Behind a shredder's rotor, two upright walls carry the chamber's floor and the beam on which the hopper tilts. Measured from the rotor's axis (to the rear, up), each wall meets a bearing block at 190, a knife beam's M20 screw at (236, −205), a leg's pad at (1120 to 1370, −175) and the end of a 140 square tube centred on (1130, 170); seven M12 screws enter the floor's rib on a 992 radius about (140, 830), every 7.5° from 16° behind plumb, and a cabinet needs three M8 threads at 1410, at heights −130, −10 and 45. The floor ends 675 from the machine's middle, the outer fittings start at 700, among them a 10 thick rim that is bent round the wall's rear end to an outer radius of 25, and the hopper comes down to 3 above a line that rises to the rear at 19.5° from (115, 115); the pair bears 14 kN of hopper and 5 kN of scrap, and 80 walls are needed a year.

The planes at 675 and 700 leave 25 mm, and I fill them with one S355 plate. The floor then screws straight to its inner face, and the outer fittings weld to the other without packing. Half of 19 kN is little for such a plate, so its outline simply joins the supports: along the hopper's slope at the top, down round the tail, along the leg and forward to the bearing block.

Laser cutting makes the outline and the large openings. The screw holes are drilled after welding, when the frame no longer moves: 13.5 for the floor and 22 for the beam, with clearance, and three tapped M8. A four-sided window about 660 long, with rounded corners, lets hands and slings through. A 25 hole at the tube's centre keeps the tube open to the air.

The model, in CadQuery:

```python
"""Rear wall. y and z run from the rotor's axis; x runs outward from the right wall's inner face, 675 from the machine's middle."""

import math
import cadquery as cq


def sin(angle):
    return math.sin(math.radians(angle))


def cos(angle):
    return math.cos(math.radians(angle))


def tan(angle):
    return math.tan(math.radians(angle))


def polar(centre, radius, angle):
    """(y, z) at an angle from straight down, toward the rear."""
    return centre[0] + radius * sin(angle), centre[1] - radius * cos(angle)


HALF = 675  # half the chamber's width
SIDE_X = 700
SIDE_Y = 190
AXIS_Z = 1030
SWING = (140, 830)
VALLEY = (115, 115)
SLOPE = 19.5
CLEAR = {4: 4.5, 5: 5.5, 6: 6.6, 8: 9, 10: 11, 12: 13.5, 16: 17.5, 20: 22, 24: 26}
BEND = 1.5  # inner bend radius, in thicknesses


def parting(y, above=0):
    """The point at y that lies so far above the slope under the hopper, measured square to it."""
    return y, VALLEY[1] + (y - VALLEY[0]) * tan(SLOPE) + above / cos(SLOPE)


LEG_Z = 835
LEG_PAD_T = 20
WALL_T = SIDE_X - HALF
BEAM_TAIL_HOLES = [(236, -205)]
FLOOR_R = 955
FLOOR_T = 12
RIB_H = 50
FLOOR_HOLES = [polar(SWING, FLOOR_R + FLOOR_T + RIB_H / 2, 16 + 7.5 * k) for k in range(7)]
RIM_T = 10
WALL_FLANGE_T = 20
RIM_Z = LEG_Z + LEG_PAD_T - AXIS_Z
WALL_RIM = [(SIDE_Y + WALL_FLANGE_T + 1, -235), (1100, RIM_Z), (1400, RIM_Z), (1545, -108), (1505, 16), (1020, 390)]
WALL_PEAK, WALL_NOSE = 1045, (SIDE_Y, WALL_RIM[0][1] - 1)
PIVOT_BEAM = (1130, 170)
CABINET_HOLES = [(1410, z) for z in (-130, 45, -10)]


def outline(points):
    """A sketch through corners (u, v) or (u, v, radius)."""
    corners = [p[:2] for p in points]
    sketch = cq.Sketch().polygon([*corners, corners[0]])
    for u, v, radius in (p for p in points if len(p) == 3):
        sketch = sketch.vertices(cq.selectors.NearestToPointSelector((u, v, 0))).fillet(radius).reset()
    return sketch


def plate(points):
    """A plate of the wall's thickness, its outline in (y, z)."""
    return cq.Workplane("YZ").placeSketch(outline(points)).extrude(WALL_T)


def rounded(points, radius):
    return [(*point, radius) for point in points]


corners = [WALL_NOSE, *rounded(WALL_RIM[1:-1], (BEND + 1) * RIM_T), (1085, 340), parting(WALL_PEAK), parting(SIDE_Y)]
wall = plate(corners)
for d, centres in [(CLEAR[12], FLOOR_HOLES), (CLEAR[20], BEAM_TAIL_HOLES), (WALL_T, [PIVOT_BEAM]), (8, CABINET_HOLES)]:
    wall = wall.cut(cq.Workplane("YZ").pushPoints(centres).circle(d / 2).extrude(WALL_T))
wall = wall.cut(plate([(620, -135, 20), (1350, -105, 30), (1290, 45, 30), (900, 45, 60)]))  # hand and sling hole

result = wall
```
